We need the clear window in the bow of a floating camera drone; 150 a year. Datum: the middle of its sealing face, z outward.

It closes an opening of 144 x 120 mm with 25 mm corners and lies on a soft gasket that runs 8 mm outward from that edge. Ten latches hold it, about 14 N each. Their posts, 8 mm across, stand at (±42, 72.5), (±84.5, 32), (±84.5, -24), (±73.1, -63.6) and (±26, -72.5). Their tongues reach 11.2 mm from the post's axis toward the window and bear at z = 2.2.

A camera moves behind it. Everything that moves stays inside a half ellipsoid of 71 x 59 mm half axes, 37 mm high, and must not touch. The camera films through the window in air and under water. Pressure differs by up to 25 mbar either way; sun, salt water.

The window must be clear, stand in sun and salt water, and bulge round a moving camera. Acrylic sheet does that. Drawn hot over a polished plug, it needs one cheap tool for 150 a year, where an optical injection mould would not pay.

The latches leave 2.2 mm for the rim, so the sheet is 2.2 mm. The rim is 160 x 136 mm with 30 mm corners: it covers the gasket and stays 0.5 mm off the posts.

The bubble is half an ellipsoid, 72.8 x 60.8 mm in half axes and 39 mm high inside, about 2 mm outside the camera's room. It has no flat or corner to kink the picture. On the middle of each side it leaves only 5 mm of rim, but the latches stand away from there and find room.

Hot sheet can't follow a sharp corner between bubble and rim, and acrylic cracks from such corners, so the two meet in a radius of 2 mm on the outside. That leaves 3 mm of flat on the middle of each side, and the tongues still pass, as they stay about 2 mm off the bubble. Underneath, the sheet then bends at 2 + 2.2 = 4.2 mm, which the plug's foot must have, so there too only 3 mm lies flat on the gasket. That still seals: ten latches at 14 N on 4200 mm² of gasket press with 0.033 MPa, against a difference of 0.0025 MPa.

Only the rim keeps the sheet's 2.2 mm. The bubble's 20600 mm² are drawn from an oval of 13900 mm², so its wall thins to 2.2 x 13900 / 20600 = 1.5 mm on average, though the program shows 2.2 mm throughout. The plug sets the inside, so the camera keeps its room.

At 25 mbar and 1.5 mm the crown sees 0.0025 x 136 / (2 x 1.5) = 0.11 MPa, so pressure doesn't set the thickness.

The part in CadQuery (millimetres):

```python
"""Dome."""

import cadquery as cq

DOME_RIM, DOME_RIM_R, DOME_T = (160, 136), 30, 2.2
DOME_BUBBLE = (75, 63, 39)  # half width, half height, rise
DOME_BEND = 2  # outside radius between bubble and rim: hot sheet can't follow a sharp corner


def bubble(inset):
    """Half an ellipsoid on z = 0: the dome's outside, or inset from it."""
    a, b, rise = DOME_BUBBLE[0] - inset, DOME_BUBBLE[1] - inset, DOME_BUBBLE[2] + DOME_T - inset
    half = (
        cq.Workplane("XZ")
        .lineTo(a, 0)
        .ellipseArc(a, rise, 0, 90)
        .close()
        .revolve(360, (0, 0), (0, 1))
    )
    squash = cq.Matrix([[1, 0, 0, 0], [0, b / a, 0, 0], [0, 0, 1, 0]])
    return cq.Workplane(obj=half.solids().val().transformGeometry(squash))


dome = (
    cq.Workplane("XY")
    .rect(*DOME_RIM)
    .extrude(DOME_T)
    .edges("|Z")
    .fillet(DOME_RIM_R)
    .union(bubble(0))
    .cut(bubble(DOME_T))
)
dome = dome.newObject(dome.faces("+Z").val().innerWires()[0].Edges()).fillet(DOME_BEND)
dome = dome.newObject(dome.faces("-Z").val().innerWires()[0].Edges()).fillet(DOME_BEND + DOME_T)  # as the plug's foot

result = dome
```
